Upper shell of a model servo: closes the gearbox, carries the mounting, supports three shafts. Millimetres; x from mid-body, z from base.

- Lower shell: 39.6×19.6 at z 25.2; tongues 37.7×17.7 outside, 0.85 thick, 2.2 high, clear of the corners: 30.6 long on the sides, 10.6 on the ends.
- Four 2 mm thread-forming screws at (±17.8, ±7.8), tips z 31.4.
- Panel: mounting face z 28.5, cut-out 41×20.5, 4.6 holes on 49.5×10.
- Ball bearing 10×3 at x 10.3, from z 35.7; 6 mm shaft passes through; 87 N sideways at z 42.1. Horn above z 40.2.
- Brass bush 4×1.6 at x -0.45, from z 35.3; 100 N.
- Fixed 2.005 pin at x -9.47, tip z 37.1, enters blind.
- Stop pin 2.5, radius 5.3 about x 10.3, tip z 35.3: stop it ±95° from +x, 0.87 N·m.
- Gears reach z 35.2; the output wheel, 16.6 across, z 32.7. The wheel about x -0.45, 14.5 across, fills z 33 to 35.2.
- Label 10.4×15.8 at x -7.8.
- Moulds place the seats within ±0.06 and hold their diameters to -0.03/+0.065 (bearing), -0.05/+0.022 (bush) and -0.03/+0.035 (pin). Dust. 50,000 yearly.

Three shaft seats, stops, screw columns and mounting tabs in one piece, 50,000 times a year, call for a moulding. Glass-filled nylon gives the stiffness. Walls are 1.2 with half a degree of draft.

A plain bore would be loose or tight on the bearing as the mould varies. The seat is therefore 10.02, with six ribs standing in to 9.92 that crush and centre the ring. The bush seat is 3.96, a press. The pin's seat is 2.02 with a lead-in, because the pin enters unseen.

The stop pin pushes with 0.87 / 0.0053 = 164 N. It beds in a rounded hollow about 1.5 wide and 1.95 high, so the nylon sees some 57 MPa. Two 0.75 webs tie each block to the side wall and avoid a thick lump.

The tabs are 2.3 thick with a rib on top. Their holes open to the ends. The end wall is hollowed slightly to clear the output wheel by 0.25.

The model, in FreeCAD:

```python
"""Top case."""

import math
import FreeCAD as App
import Part
from FreeCAD import Vector

LENGTH, WIDTH, HEIGHT = 40, 20, 38.1
CORNER_R, DRAFT = 1.1, 0.5
LOWER_SEAM = 5
UPPER_SEAM = 25.2
SHOULDER_Z, SHOULDER_R = 37.6, 0.8
SHOULDER_FROM, SHOULDER_TO = -1.2, 15.9  # the level stretch
MOTOR_END_Z, CABLE_END_Z = 33.6, 35.3
PAD_FOOT_Z, PAD_W, PAD_R, PAD_EDGE_R = 33.2, 17.3, 0.7, 0.25
PAD_LEAN, PAD_DRAFT = 31, 3
LABEL_PAD_FROM, LABEL_PAD_TO = -14.1, -1.4
OUTPUT_PAD_FROM, OUTPUT_PAD_TO = -0.2, 17.5
BUMP_R, BUMP_BLEND_R = 1.8, 0.6
GROOVE_W = OUTPUT_PAD_FROM - LABEL_PAD_TO
LABEL_L, LABEL_W, LABEL_R, LABEL_T, LABEL_X = 10.4, 15.8, 0.2, 0.1, -7.8
BOSS_FOOT_D, BOSS_NECK_D, BOSS_NECK_Z, BOSS_TOP_D, BOSS_Z = 13.2, 11.1, 39.7, 9.8, 40
TAB_Z, TAB_T, TAB_SPAN, TAB_W, TAB_R = 28.5, 2.3, 54.6, 18, 0.9
MOUNT_PITCH_X, MOUNT_PITCH_Y, MOUNT_D, MOUNT_SLOT_W = 49.5, 10, 4.6, 2.6
TAB_RIB_SPAN, TAB_RIB_W, TAB_RIB_H, TAB_ROOT_R = 49.8, 2, 0.5, 0.3
SOFT_EDGE_R = 0.15  # on the tabs, their ribs and the boss
SCREW_INSET = 2.2
SCREW_X, SCREW_Y = LENGTH / 2 - SCREW_INSET, WIDTH / 2 - SCREW_INSET
SCREW_SPOTS = [(i * SCREW_X, j * SCREW_Y) for i in (-1, 1) for j in (-1, 1)]
MOTOR_PINION, FIRST_WHEEL = (0.3, 9, 0.4), (0.3, 51, -0.4)  # 0.3 is the finest hob
THIRD_PINION, OUTPUT_WHEEL = (0.5, 11, 0.4), (0.5, 32, -0.4)
OUTPUT_X = 10.3
CENTRE_X = OUTPUT_X - THIRD_PINION[0] * (THIRD_PINION[1] + OUTPUT_WHEEL[1]) / 2
CENTRE_ALLOWANCE = 0.02  # the first three meshes stand this much open, as their seats are moulded
MOTOR_X = CENTRE_X - MOTOR_PINION[0] * (MOTOR_PINION[1] + FIRST_WHEEL[1]) / 2 - CENTRE_ALLOWANCE  # the second pin stands above the motor
CRUSH_RIB_R = 0.3
PIN_D = 2.005  # ISO 8734 dowels, 2 m6
PIN_LEAD_IN = 0.2
PIN_END_ROOM = 0.1
CENTRE_PIN_TOP = 36.8
SECOND_PIN_TOP = 37.1
PIN_SEAT_PLAY = 0.015
BOSS_SEAT_PRESS = 0.04
UPPER_PIN_BUSH_D, UPPER_PIN_BUSH_TOP = 4, CENTRE_PIN_TOP + PIN_END_ROOM
BEARING_D = 10
BEARING_W = 3
BEARING_Z = 35.7
BEARING_PLAY, BEARING_CRUSH = 0.02, 0.08  # in its seat, and on the seat's six ribs
STOP_PIN_D = 2.5
STOP_PIN_R = 5.3
TRAVEL = 95
WALL = 1.2
TONGUE_PLAY = 0.05
UPPER_SKIRT = 0.9
UPPER_TONGUE_H = 2.2
COLUMN_R, SCREW_CLEAR_D, PILOT_D, PILOT_ENDS, INSIDE_R = 2, 2.2, 1.7, (32.6, 34.9), 0.4
CEILING_Z, PIN_BOSS_Z, PIN_BOSS_WALL, SHAFT_HOLE_D, SHAFT_HOLE_Z = 36.8, 35.3, 1.1, 6.2, 39
STOP_FROM, STOP_TO, STOP_Z, STOP_WEB_T = 0.4, 3.8, 33.1, 0.75  # a stop block, along the pin's way from its end position
WHEEL_ROOM = 0.25


def slope(degrees):
    return math.tan(math.radians(degrees))


def tip_d(gear):
    module, teeth, shift = gear
    return module * (teeth + 2 + 2 * shift)


def wall_lean(z):
    """How far the case's walls have leant in at height z."""
    return abs(z - LOWER_SEAM) * slope(DRAFT)


def turned(shape, x, angle):
    """The shape turned about the upright axis through (x, 0)."""
    return shape.rotated(Vector(x, 0, 0), Vector(0, 0, 1), angle)


def outline(z, corners):
    """A closed wire at height z: arcs (x, y, radius, from, to) joined by straight lines."""
    arcs = []
    for x, y, r, start, end in corners:
        angles = [math.radians(a) for a in (start, (start + end) / 2, end)]
        arcs.append([Vector(x + r * math.cos(a), y + r * math.sin(a), z) for a in angles])
    edges = []
    for arc, following in zip(arcs, arcs[1:] + arcs[:1]):
        edges.append(Part.Arc(*arc).toShape())
        edges.append(Part.makeLine(arc[2], following[0]))
    return Part.Wire(edges)


def rounded_rectangle(z, length, width, r, x=0, y=0):
    a, b = length / 2 - r, width / 2 - r
    return outline(z, [(x + a, y + b, r, 0, 90), (x - a, y + b, r, 90, 180),
                       (x - a, y - b, r, 180, 270), (x + a, y - b, r, 270, 360)])


def rectangle(z, length, width, x=0, y=0):
    a, b = length / 2, width / 2
    return Part.makePolygon([Vector(x + i * a, y + j * b, z) for i, j in ((1, 1), (-1, 1), (-1, -1), (1, -1), (1, 1))])


def loft(lower, upper):
    return Part.makeLoft([lower, upper], True, True)


def side_prism(points, reach):
    """A profile seen from the side, extruded by reach to both sides."""
    wire = Part.makePolygon([Vector(x, -reach, z) for x, z in points + points[:1]])
    return Part.Face(wire).extrude(Vector(0, 2 * reach, 0))


def revolved(x, points):
    """A profile of (radius, z) points, revolved about the upright axis through (x, 0)."""
    wire = Part.makePolygon([Vector(x + r, 0, z) for r, z in points + points[:1]])
    return Part.Face(wire).revolve(Vector(x, 0, 0), Vector(0, 0, 1), 360)


def top_edges(body, z):
    return [e for e in body.Edges if e.CenterOfMass.z > z - 0.001]


def case_plan(z):
    """The case's outline at height z: widest at the lower seam, drafted away from it."""
    inset = wall_lean(z)
    return rounded_rectangle(z, LENGTH - 2 * inset, WIDTH - 2 * inset, CORNER_R - inset)


def room_plan(z):
    """The room inside the walls at height z, less the four screw columns."""
    inset = WALL + wall_lean(UPPER_SEAM)
    lean = (z - UPPER_SEAM) * slope(DRAFT)
    r = INSIDE_R + 0.1
    end_x, end_y = LENGTH / 2 - inset - r, SCREW_Y - COLUMN_R - r
    side_x, side_y = SCREW_X - COLUMN_R - r, WIDTH / 2 - inset - r
    half = [
        (end_x, end_y, r - lean, 0, 90),
        (SCREW_X, SCREW_Y, COLUMN_R + lean, 270, 180),
        (side_x, side_y, r - lean, 0, 90),
        (-side_x, side_y, r - lean, 90, 180),
        (-SCREW_X, SCREW_Y, COLUMN_R + lean, 0, -90),
        (-end_x, end_y, r - lean, 90, 180),
    ]
    return outline(z, half + [(-x, -y, radius, a + 180, b + 180) for x, y, radius, a, b in half])


def shoulder_profile(drop=0.0):
    """The top case seen from the side, without its pads."""
    end = LENGTH / 2
    crest = [(end, CABLE_END_Z), (SHOULDER_TO, SHOULDER_Z), (SHOULDER_FROM, SHOULDER_Z), (-end, MOTOR_END_Z)]
    return side_prism([(-end, 0), (end, 0)] + [(x, z - drop) for x, z in crest], WIDTH)


def shoulder_rim(body):
    """The edges where the shoulder meets the four walls."""
    rim = []
    for e in body.Edges:
        c = e.CenterOfMass
        if MOTOR_END_Z - 2 < c.z < HEIGHT and (abs(c.y) > WIDTH / 4 or abs(c.x) > SCREW_X):
            rim.append(e)
    return rim


def pad(x0, x1, lean0, lean1, top=HEIGHT, width=PAD_W, foot=PAD_FOOT_Z):
    """A pad whose top runs from x0 to x1; its ends lean by lean0 and lean1."""
    sections = []
    for z in (foot, top):
        a, b = x0 - (top - z) * slope(lean0), x1 + (top - z) * slope(lean1)
        sections.append(rounded_rectangle(z, b - a, width + 2 * (top - z) * slope(PAD_DRAFT), PAD_R, (a + b) / 2))
    return loft(*sections)


def top_room():
    """The hollow of the top case, with its bosses and stop blocks left standing."""
    walls = []
    for z in (UPPER_SEAM, SHOULDER_Z):
        inset = WALL + wall_lean(z)
        walls.append(rectangle(z, LENGTH - 2 * inset, WIDTH - 2 * inset))
    room = loft(*walls).common(shoulder_profile(WALL))
    room = room.makeFillet(INSIDE_R, shoulder_rim(room))
    room = room.common(loft(room_plan(UPPER_SEAM), room_plan(SHOULDER_Z)))
    room = room.fuse(pad(LABEL_PAD_FROM + WALL / 2, LABEL_PAD_TO - WALL, PAD_LEAN, PAD_DRAFT, CEILING_Z, PAD_W - 2 * WALL))
    room = room.fuse(pad(OUTPUT_PAD_FROM + WALL, SCREW_X - COLUMN_R - 0.5, PAD_DRAFT, PAD_DRAFT, CEILING_Z, PAD_W - 2 * WALL))
    # the end wall is hollowed a little for the output gear
    wheel_r, wheel_h = tip_d(OUTPUT_WHEEL) / 2 + WHEEL_ROOM, STOP_Z - 0.2 - UPPER_SEAM
    wheel = Part.makeCone(wheel_r + wheel_h * slope(DRAFT), wheel_r, wheel_h, Vector(OUTPUT_X, 0, UPPER_SEAM))
    room = room.fuse(turned(wheel, OUTPUT_X, 180)).removeSplitter()
    for x, seat_d in ((CENTRE_X, UPPER_PIN_BUSH_D), (MOTOR_X, PIN_D)):
        r, h = seat_d / 2 + PIN_BOSS_WALL, HEIGHT - PIN_BOSS_Z
        room = room.cut(Part.makeCone(r, r + h * slope(5), h, Vector(x, 0, PIN_BOSS_Z)))
    bearing_boss = Part.makeCylinder(BEARING_D / 2 + WALL, HEIGHT - BEARING_Z, Vector(OUTPUT_X, 0, BEARING_Z))
    room = room.cut(turned(bearing_boss, OUTPUT_X, TRAVEL + 20))
    # at each end of its travel the stop pin beds in a block that two webs tie to the wall; it bears the stall torque
    stop_h = HEIGHT - STOP_Z
    for side in (-1, 1):
        y = side * (STOP_FROM + STOP_TO) / 2
        block = Part.makeBox(WIDTH / 2, STOP_TO - STOP_FROM, stop_h,
                             Vector(OUTPUT_X + BEARING_D / 2, y - (STOP_TO - STOP_FROM) / 2, STOP_Z))
        block = block.cut(Part.makeCylinder(STOP_PIN_D / 2, stop_h, Vector(OUTPUT_X + STOP_PIN_R, 0, STOP_Z)))
        gap_x = OUTPUT_X + STOP_PIN_R + STOP_PIN_D / 2 + 0.1 + WIDTH / 4
        gap = rounded_rectangle(STOP_Z, WIDTH / 2, STOP_TO - STOP_FROM - 2 * STOP_WEB_T, INSIDE_R, gap_x, y)
        block = block.cut(Part.Face(gap).extrude(Vector(0, 0, stop_h)))
        room = room.cut(turned(block, OUTPUT_X, side * TRAVEL))
    return room


room, tab_top = top_room(), TAB_Z + TAB_T

label_pad = pad(LABEL_PAD_FROM, LABEL_PAD_TO, PAD_LEAN, PAD_DRAFT)
bump = Part.makeCylinder(BUMP_R, HEIGHT - CEILING_Z, Vector(LABEL_PAD_TO, 0, CEILING_Z))
label_pad = label_pad.fuse(turned(bump, LABEL_PAD_TO, 180)).removeSplitter()
roots = [e for e in label_pad.Edges
         if CEILING_Z + 0.3 < e.CenterOfMass.z < HEIGHT - 0.3
         and abs(abs(e.CenterOfMass.y) - BUMP_R) < 0.1 and e.CenterOfMass.x > LABEL_X]
label_pad = label_pad.makeFillet(BUMP_BLEND_R, roots)
label_pad = label_pad.makeFillet(PAD_EDGE_R, top_edges(label_pad, HEIGHT))

output_pad = pad(OUTPUT_PAD_FROM, OUTPUT_PAD_TO, PAD_DRAFT, PAD_LEAN, foot=CABLE_END_Z + 0.3)
groove = Part.makeCylinder(BUMP_R + GROOVE_W, 10, Vector(LABEL_PAD_TO, 0, HEIGHT - 5))
output_pad = output_pad.cut(turned(groove, LABEL_PAD_TO, 180))
output_pad = output_pad.makeFillet(PAD_EDGE_R, top_edges(output_pad, HEIGHT))

# the mounting tabs and their open holes
lean = TAB_T * slope(DRAFT)
tabs = loft(rounded_rectangle(TAB_Z, TAB_SPAN, TAB_W, TAB_R),
            rounded_rectangle(tab_top, TAB_SPAN - 2 * lean, TAB_W - 2 * lean, TAB_R - lean))
tabs = tabs.makeFillet(SOFT_EDGE_R, top_edges(tabs, tab_top))
hole_h = TAB_T + 0.1
lean = hole_h * slope(DRAFT)
for y in (-MOUNT_PITCH_Y / 2, MOUNT_PITCH_Y / 2):
    hole = Part.makeCone(MOUNT_D / 2, MOUNT_D / 2 + lean, hole_h, Vector(MOUNT_PITCH_X / 2, y, TAB_Z))
    slot = loft(rectangle(TAB_Z, MOUNT_D, MOUNT_SLOT_W, TAB_SPAN / 2, y),
                rectangle(TAB_Z + hole_h, MOUNT_D + 2 * lean, MOUNT_SLOT_W + 2 * lean, TAB_SPAN / 2, y))
    for angle in (0, 180):
        tabs = tabs.cut(turned(hole, 0, angle)).cut(turned(slot, 0, angle))

rib_sections = []
for z in (tab_top, tab_top + TAB_RIB_H):
    x, r = (TAB_RIB_SPAN - TAB_RIB_W) / 2, TAB_RIB_W / 2 - (z - tab_top) * slope(10)
    rib_sections.append(outline(z, [(x, 0, r, -90, 90), (-x, 0, r, 90, 270)]))
ribs = loft(*rib_sections)
ribs = ribs.makeFillet(SOFT_EDGE_R, top_edges(ribs, tab_top + TAB_RIB_H))

case = loft(case_plan(UPPER_SEAM), case_plan(HEIGHT)).common(shoulder_profile())
case = case.makeFillet(SHOULDER_R, shoulder_rim(case))
case = case.fuse(label_pad).fuse(output_pad)

# output boss
boss = revolved(OUTPUT_X, [(0, HEIGHT), (BOSS_FOOT_D / 2, HEIGHT), (BOSS_NECK_D / 2, BOSS_NECK_Z),
                           (BOSS_TOP_D / 2, BOSS_NECK_Z), (BOSS_TOP_D / 2, BOSS_Z), (0, BOSS_Z)])
steps = [e for e in boss.Edges if isinstance(e.Curve, Part.Circle)
         and (abs(e.Curve.Radius - BOSS_NECK_D / 2) < 0.001 or e.CenterOfMass.z > BOSS_Z - 0.001)]
case = case.fuse(boss.makeFillet(SOFT_EDGE_R, steps))
case = case.fuse(tabs)

# a blend above each tab
root_x = LENGTH / 2 - wall_lean(tab_top)
blend_x, blend_z, blend_y = root_x + TAB_ROOT_R, tab_top + TAB_ROOT_R, TAB_W / 2 - 0.2
mid = TAB_ROOT_R * math.sqrt(0.5)
right = [Vector(blend_x, -blend_y, tab_top), Vector(blend_x - mid, -blend_y, blend_z - mid), Vector(root_x, -blend_y, blend_z)]
left = [Vector(-p.x, p.y, p.z) for p in reversed(right)]
foot = [Vector(i * blend_x, -blend_y, tab_top - TAB_ROOT_R) for i in (-1, 1)]
blend = Part.Wire([
    Part.makeLine(foot[0], foot[1]),
    Part.makeLine(foot[1], right[0]),
    Part.Arc(*right).toShape(),
    Part.makeLine(right[2], left[0]),
    Part.Arc(*left).toShape(),
    Part.makeLine(left[2], foot[0]),
])
case = case.fuse(Part.Face(blend).extrude(Vector(0, 2 * blend_y, 0)))

# under the tabs the end walls are drafted the other way
under = side_prism([(root_x, TAB_Z), (root_x - (TAB_Z - UPPER_SEAM) * slope(DRAFT), UPPER_SEAM),
                    (LENGTH / 2, UPPER_SEAM), (LENGTH / 2, TAB_Z)], WIDTH / 2)
case = case.cut(under).cut(turned(under, 0, 180))
case = case.fuse(ribs).removeSplitter()
label = rounded_rectangle(HEIGHT - LABEL_T, LABEL_L + 0.2, LABEL_W + 0.2, LABEL_R, LABEL_X)
case = case.cut(Part.Face(label).extrude(Vector(0, 0, LABEL_T)))

# inside
case = case.cut(room)

# the rebates that take the tongues along the four walls
outer = wall_lean(UPPER_SEAM) + UPPER_SKIRT
for x, y in ((SCREW_X - COLUMN_R - 0.5 + TONGUE_PLAY, WIDTH / 2 - outer),
             (LENGTH / 2 - outer, SCREW_Y - COLUMN_R - 0.5 + TONGUE_PLAY)):
    case = case.cut(Part.makeBox(2 * x, 2 * y, UPPER_TONGUE_H + 0.1, Vector(-x, -y, UPPER_SEAM)))

# the ball bearing's seat: six ribs grip and centre the outer ring
seat_r, rib_tip_r = (BEARING_D + BEARING_PLAY) / 2, (BEARING_D - BEARING_CRUSH) / 2
seat = turned(Part.makeCylinder(seat_r, BEARING_W, Vector(OUTPUT_X, 0, BEARING_Z)), OUTPUT_X, 30)
for i in range(6):
    angle = math.radians(30 + 60 * i)
    rib_r = rib_tip_r + 2 * CRUSH_RIB_R
    spot = Vector(OUTPUT_X + rib_r * math.cos(angle), rib_r * math.sin(angle), BEARING_Z)
    seat = seat.cut(Part.makeCylinder(2 * CRUSH_RIB_R, BEARING_W, spot))
case = case.cut(seat)
case = case.cut(revolved(OUTPUT_X, [
    (0, BEARING_Z), (seat_r + 0.3, BEARING_Z), (seat_r - 0.6, BEARING_Z + 0.9), (seat_r - 0.6, SHAFT_HOLE_Z),
    (SHAFT_HOLE_D / 2 + 0.2, SHAFT_HOLE_Z), (SHAFT_HOLE_D / 2, SHAFT_HOLE_Z + 0.2), (SHAFT_HOLE_D / 2, BOSS_Z), (0, BOSS_Z)]))

# seats for the upper pin bush and the second pin
for x, d, lead_in, floor in ((CENTRE_X, UPPER_PIN_BUSH_D - BOSS_SEAT_PRESS, 0.1, UPPER_PIN_BUSH_TOP),
                             (MOTOR_X, PIN_D + PIN_SEAT_PLAY, PIN_LEAD_IN, SECOND_PIN_TOP + PIN_END_ROOM)):
    spot = Vector(x, 0, PIN_BOSS_Z)
    case = case.cut(Part.makeCylinder(d / 2, floor - PIN_BOSS_Z, spot))
    case = case.cut(Part.makeCone(d / 2 + lead_in, d / 2, lead_in, spot))

for x, y in SCREW_SPOTS:
    spot = Vector(x, y, UPPER_SEAM)
    depth = PILOT_ENDS[x > 0] - UPPER_SEAM
    case = case.cut(Part.makeCone(PILOT_D / 2, PILOT_D / 2 - depth * slope(DRAFT), depth, spot))
    case = case.cut(Part.makeCone(SCREW_CLEAR_D / 2, PILOT_D / 2 - 0.1, 0.6, spot))

result = case.removeSplitter()
Part.show(result)
```
